The last axis of a robot's wrist turns on a hollow spindle that also carries the tool. Positions are measured back from the tool's seating face.

- Tool adapter: 63.05 mm recess, 14 mm deep; eight M4 screws on 54 mm, and a 4 mm dowel at 27 mm radius.
- Wrist's front face: at 40 mm, with a 67 mm opening.
- Front seal 65 x 72 x 4 at 42 to 46 mm; rear seal 50 x 58 x 4 at 86 to 90 mm.
- Crossed-roller bearing 60 x 76 x 8 at 48 to 56 mm.
- Bevel gear, bore 55 mm, at 56.5 to 77 mm, with a 0.5 mm shim and a 5 mm key; a nut clamps the stack.
- The housing ends at 94 mm.
- Tubes pass through: at least 40 mm clear.
- Torque 40 N m peak; 10 kg tool.
- 1,500 a year.

Spindle and tool seat are one piece, so no joint between them can run out. I turn it from C45 tube, 92 mm long, with a 45 mm bore for the tubes.

Behind the flange the diameters fall from 65 through 60, 55 and 52 to 50 mm, so seals, bearing and gear all go on from the rear. The 65 mm step is the shoulder for the bearing. An M52x1 thread takes the clamping nut.

In front, a 63 mm spigot centres the adapter, which seats on its end. Eight M4 threads hold about 140 N m by friction, against 40. Behind the spigot an 86 mm collar covers the seal's opening with a 1 mm gap.

The large bore costs wall: 2 mm remains under the key seat. The key sees 40 N m / 27.5 mm = 1.5 kN, about 56 MPa. Journals and seal tracks are ground, the rest blackened.

The rear end has a 20 degree taper from 50 down to 48 mm, 2.7 mm long, with smooth edges. The rear seal's lip faces the spindle as it enters and is about 49 mm across when free, just what a 0.5 mm chamfer would leave at the end, so the lip could fold under and leak. The taper's end passes inside it, and the lip still runs on the full 50 mm.

The part in FreeCAD (millimetres):

```python
"""Tool flange. z is the spindle's axis and runs toward the tool; the seating face is at z = 100, so the brief's positions are 100 - z."""

import math
import FreeCAD as App
import Part
from FreeCAD import Vector

FLANGE = 100
Z = Vector(0, 0, 1)
STOCK = 3  # how far a hole's cutter reaches above the face
LEAD = 0.5  # lead-in chamfer
SEAL_SLOPE = math.tan(math.radians(20))  # of a shaft's end that a seal's lip is pushed over
PITCH = {4: 0.7}  # coarse


def ring(d, count, start=0):
    """Points on a bolt circle."""
    return [polar(d / 2, start + 360 * k / count) for k in range(count)]


def polar(r, angle):
    return r * math.cos(math.radians(angle)), r * math.sin(math.radians(angle))


def spin(points):
    """Revolves a section of (diameter, height) points about z."""
    corners = [Vector(d / 2, 0, h) for d, h in points]
    section = Part.Face(Part.makePolygon(corners + corners[:1]))
    return section.revolve(Vector(0, 0, 0), Z, 360)


def bored(at, d, depth):
    return Part.makeCylinder(d / 2, depth + STOCK, at - Z * depth)


def drilled(at, d, depth):
    point = d / 2 * math.tan(math.radians(20))
    tip = Part.makeCone(0, d / 2, point, at - Z * (depth + point))
    return bored(at, d, depth).fuse(tip)


def key_seat(shaft, w, sunk, start, length):
    x, r, end = shaft / 2 - sunk, w / 2, start + length
    a, b = Vector(x, -r, start + r), Vector(x, r, start + r)
    c, d = Vector(x, r, end - r), Vector(x, -r, end - r)
    outline = Part.Wire([
        Part.Arc(a, Vector(x, 0, start), b).toShape(),
        Part.LineSegment(b, c).toShape(),
        Part.Arc(c, Vector(x, 0, end), d).toShape(),
        Part.LineSegment(d, a).toShape(),
    ])
    return Part.Face(outline).extrude(Vector(sunk + 1, 0, 0))


def stepped(start, steps, side, lead=LEAD):
    """The (diameter, z) points of a turned outside (side 1) or bore (-1), each standing edge chamfered."""
    points = []
    for k, (d, end) in enumerate(steps):
        low = steps[k - 1][1] if k else start
        first = k == 0 or side * (d - steps[k - 1][0]) > 2 * lead
        last = k == len(steps) - 1 or side * (d - steps[k + 1][0]) > 2 * lead
        points += [(d - 2 * lead * side, low), (d, low + lead)] if first else [(d, low)]
        points += [(d, end - lead), (d - 2 * lead * side, end)] if last else [(d, end)]
    return points


THIN_BEARING_W = 8
J6_BEARING_X = 44
CAP_FRONT = 60
SPINDLE_NUT_X = 23
J6_SHOULDER = J6_BEARING_X + THIN_BEARING_W
SPINDLE_D = 55
START = 8
TAIL = 48  # enters the rear seal's lip, 49 across when free; edges smoothed

# turned body
steps = [(50, 15), (52, SPINDLE_NUT_X + 0.5), (SPINDLE_D, J6_BEARING_X + 0.5), (60, J6_SHOULDER), (65, CAP_FRONT + 1), (86, 85), (63, FLANGE)]
outside = stepped(START, steps, 1)
foot = steps[0][0]
outside[:2] = [(TAIL, START), (foot, START + (foot - TAIL) / 2 / SEAL_SLOPE)]
bore = stepped(START, [(45, FLANGE)], -1)
part = spin(outside + bore[::-1])

# thread runout groove
d, z, width = 50.4, SPINDLE_NUT_X - 0.5, 2
part = part.cut(spin([(d, z - width / 2), (2 * d, z - width / 2), (2 * d, z + width / 2), (d, z + width / 2)]))

# DIN 6885 A key, on +x of a shaft along z
part = part.cut(key_seat(SPINDLE_D, w=5, sunk=3, start=SPINDLE_NUT_X + 2, length=18))

# tapped holes for the adapter's bolts
m, length, grip = 4, 20, 12
depth = length - grip + 2 * PITCH[m]
core = round((m - PITCH[m]) * 20) / 20
for x, y in ring(54, 8, 22.5):
    at = Vector(x, y, FLANGE)
    part = part.cut(drilled(at, core, depth + 2.5 * PITCH[m]))
    part = part.cut(bored(at, m, depth))

# reamed dowel hole
DOWEL_AT = Vector(27, 0, FLANGE)
part = part.cut(drilled(DOWEL_AT, 3.7, 6))
part = part.cut(bored(DOWEL_AT, 4, 5))

result = part.removeSplitter()
Part.show(result)
```
